- Ties a slotted payload rail to a rover's deck. Fifty a year.
- Datum: the corner where the rail's side meets the deck.
- Rail: 30 mm high, with a slot at mid-height, 15 mm above the deck, that takes M6 nuts.
- Deck: an M6 thread from above, 17 mm out from the rail's side.
- Room: 30 mm out from the rail before the deck bends down.
- Load: up to 200 N upward or sideways on one bracket, when the rover is lifted by its rails or the payload jolts.
- Both screws are driven with an Allen key, with the rail in place.
- Rain and mud; hands and cables brush past it.

Two faces at right angles, each with one screw, make an angle, so this is a 25 mm slice of 30 × 30 × 3 stock in 6063-T6. Sawing and drilling fifty takes no tooling. The upright is as high as the rail, and the foot ends where the deck begins to bend.

An upward pull bends the foot between its screw and the upright, 14 mm away: 200 × 14 / 27.6 mm³ = 101 MPa even across the screw's hole, under the alloy's yield.

Both holes are 6.6 mm, one 15 mm up and one 17 mm out, and neither screw's head is in the other's way. The slices are tumbled, since hands touch the sawn edges, and then anodised.

The model, in CadQuery:

```python
"""Rail bracket. A slice of angle: the foot runs along +x, the upright along +y."""

import cadquery as cq

CLEAR = {3: 3.4, 4: 4.5, 5: 5.5, 6: 6.6, 8: 9, 10: 11}  # clearance holes
RAIL = 30
BRACKET_W = 25
BRACKET_T = 3
BRACKET_HOLE = 17


def cut_holes(body, points, diameter, plane, depth):
    """Holes that reach depth to both sides of plane."""
    return body.cut(
        cq.Workplane(plane)
        .pushPoints(points)
        .circle(diameter / 2)
        .extrude(depth, both=True)
    )


def angle_section():
    """30 x 30 x 3 angle: one leg runs along +x, the other along +y."""
    return (
        cq.Workplane("XY")
        .polyline(
            [
                (0, 0),
                (RAIL, 0),
                (RAIL, BRACKET_T),
                (BRACKET_T, BRACKET_T),
                (BRACKET_T, RAIL),
                (0, RAIL),
            ]
        )
        .close()
    )


bracket = angle_section().extrude(BRACKET_W / 2, both=True)
bracket = cut_holes(bracket, [(BRACKET_HOLE, 0)], CLEAR[6], "XZ", BRACKET_T)
bracket = cut_holes(bracket, [(RAIL / 2, 0)], CLEAR[6], "YZ", BRACKET_T)

result = bracket
```
